Design the holder for a belt idler at each end of a robot's telescopic arm. The same part must serve both ends: fixed at the bottom, and drawn up by screws at the top to tension the belt.

- Idler: 38 mm wide, 70 mm across its flanges, with a 1 mm shim on each side. It turns on a fixed axle of 15 mm diameter.
- The axle lies 52 mm from the holder's seat.
- The arm's end plates pass two M8 screws, 11 mm either side of the centreline.
- The holder sits in a notch 72 mm wide and 107 mm deep, in a wall 35 mm thick. The belt runs past on both faces of that wall.
- In the hardest stop the belt pulls the top axle away from the seat with 7.2 kN.
- Fitters must be able to change the idler's bearings.
- 240 a year.

Idler and shims need 40 mm between two cheeks. With 8 mm cheeks the fork is 56 mm wide, well inside the notch. A depth of 30 mm keeps it within the 35 mm wall and off the belt.

The base is 14 mm thick, which leaves 3 mm under the idler's flanges. Two M8 threads through it take fixing screws at the bottom and jack screws at the top. Each cheek pulls with 3.6 kN, 13 mm outside its screw. On the net base section that is 46,800 / (22 x 14² / 6) = 65 MPa, safe for 6061-T6. Beside the axle holes it is 30 MPa.

The fork is milled from plate on both sides. The inner corners have a 4.5 mm radius for the cutter. Both axle holes are reamed in line, so the idler runs square and the axle can be pushed out for new bearings.

The part in build123d (millimetres):

```python
"""Telescope fork."""

from functools import cache
from build123d import *

X, Y, Z = Vector(1, 0, 0), Vector(0, 1, 0), Vector(0, 0, 1)
UP = (Align.CENTER, Align.CENTER, Align.MIN)


def facing(at, way, x_dir=None):
    return Plane(origin=at, z_dir=way, x_dir=x_dir).location


def both(size):
    return -size / 2, size / 2


LEAD_IN = 0.5
PULLEY_SPARE = 6
TELESCOPE_BELT_W = 32
IDLER_BEARING = (15, 35, 11, 21.4)
SHIM = (15.1, 21, 1)
FORK_T = 30
FORK_CHEEK = 8
FORK_BASE = 14
FORK_AXLE = 52
FORK_H = 70
FORK_R = 4.5
JACK_XS = both(22)


def rounds(d, starts, way, length, mode=Mode.ADD):
    with Locations(*[facing(at, way) for at in starts]):
        Cylinder(d / 2, length, align=UP, mode=mode)


def holes(d, starts, way, depth):
    rounds(d, starts, way, depth, Mode.SUBTRACT)


def fitted_holes(d, starts, way, depth, either_way=False):
    """Holes with a lead-in at the start, or at both ends."""
    holes(d, starts, way, depth)
    with Locations(*[facing(at, way) for at in starts], *[facing(Vector(at) + way * depth, -way) for at in starts if either_way]):
        Cone(d / 2 + LEAD_IN, d / 2, LEAD_IN, align=UP, mode=Mode.SUBTRACT)


def outline(*corners):
    """A sketch through corners (u, v), or (u, v, radius) where they are rounded."""
    with BuildSketch() as sketch:
        Polygon(*[corner[:2] for corner in corners], align=None)
        for corner in corners:
            if len(corner) > 2:
                fillet(sketch.vertices().sort_by_distance((*corner[:2], 0))[0], corner[2])
    return sketch.sketch if sketch.sketch.faces()[0].normal_at().Z > 0 else Sketch([-sketch.sketch.faces()[0]])


def extrude_y(sketch, y, mode=Mode.ADD):
    """Extrudes a sketch in x and z from one y to another."""
    extrude(Plane.XZ.offset(-y[0]) * sketch, amount=y[1] - y[0], dir=Y, mode=mode)


def fork_gap(belt_width):
    return belt_width + PULLEY_SPARE + 2 * SHIM[2]


def fork(belt_width):
    """An idler's fork, standing on its base; the axle runs along x."""
    inner, outer = fork_gap(belt_width) / 2, fork_gap(belt_width) / 2 + FORK_CHEEK
    with BuildPart() as part:
        extrude_y(outline((-outer, 0), (outer, 0), (outer, FORK_H), (inner, FORK_H), (inner, FORK_BASE, FORK_R), (-inner, FORK_BASE, FORK_R), (-inner, FORK_H), (-outer, FORK_H)), both(FORK_T))
        fitted_holes(IDLER_BEARING[0], [(outer, 0, FORK_AXLE)], -X, 2 * outer)
        holes(8, [(x, 0, 0) for x in JACK_XS], Z, FORK_BASE)
    return part.part


@cache
def make_telescope_fork():
    return fork(TELESCOPE_BELT_W)


result = make_telescope_fork()
```
